A silicone flap, 166 mm wide and 1.5 mm thick, keeps dirt from falling back through the inlet of a pool cleaner's filter, and one edge of it has to be held down evenly while the rest swings up by 50 degrees in the stream. Three screws of 2.9 mm with 5.5 mm heads, at 65 mm pitch, go through the flap into the inlet's top; the opening, 154 mm wide, begins 6 mm behind their line, and the flap ends 5 mm ahead of it. It stays in chlorinated water, and 20,000 are needed a year.

Three screw heads alone would pinch the silicone and let it lift between them, and dirt would wash out there. A stiff strip spreads their force.

It is 156 mm long, so it covers the whole width of the opening, and 8 mm wide. That takes the 5.5 mm heads and leaves 2 mm to the opening's edge, where the flap bends. Its front edge stays 1 mm inside the flap's.

At 2 mm thick it bridges the 65 mm between screws under the small force that soft silicone needs. The holes are 3.2 mm, and the corners are rounded to 2 mm.

ABS doesn't corrode in pool water. The strip is a plain injection moulding, parted at its underside.

The model, in build123d:

```python
"""Flap strip."""

import math
from build123d import *

FINE = 0.6
SMALL_CLEAR = 3.2
FLAP_XS = (-65, 0, 65)
FLAP = (166, 38, 1.5)


def spots(points, d, plane):
    with BuildSketch(plane) as sketch:
        with Locations(*points):
            Circle(d / 2)
    return sketch.sketch


def lean(height, angle=FINE):
    return abs(height) * math.tan(math.radians(angle))


def holes(points, d, start, end, plane=Plane.XY):
    extrude(spots(points, d, plane.offset(start)), end - start, mode=Mode.SUBTRACT)


def oblong(points, size, z, corner=0, plane=Plane.XY):
    with BuildSketch(plane.offset(z)) as sketch:
        with Locations(*points):
            RectangleRounded(*size, corner) if corner else Rectangle(*size)
    return sketch.sketch


def pads(points, size, root, tip, corner=0, draft=FINE, plane=Plane.XY, mode=Mode.ADD):
    """Ribs, pads and (subtracted) pockets: size at root, narrowing toward tip."""
    less = lean(tip - root, draft)
    narrow = (size[0] - 2 * less, size[1] - 2 * less)
    add([Solid.make_loft([oblong([p], size, root, corner, plane).wire(), oblong([p], narrow, tip, corner and corner - less, plane).wire()], ruled=True)
         if corner else Solid.make_wedge(size[0], abs(tip - root), size[1], less, less, size[0] - less, size[1] - less, wedge_plane(plane, p, size, root, tip)) for p in points], mode=mode)


def wedge_plane(plane, point, size, root, tip):
    way = math.copysign(1, tip - root)
    return Plane(plane.from_local_coords((point[0] - size[0] / 2, point[1] + way * size[1] / 2, root)), x_dir=plane.x_dir, z_dir=plane.y_dir * -way)


with BuildPart() as strip:
    pads([(0, 0)], (FLAP[0] - 10, 8), 0, 2, corner=2)
    holes([(x, 0) for x in FLAP_XS], SMALL_CLEAR, 0, 2)

result = strip.part
```
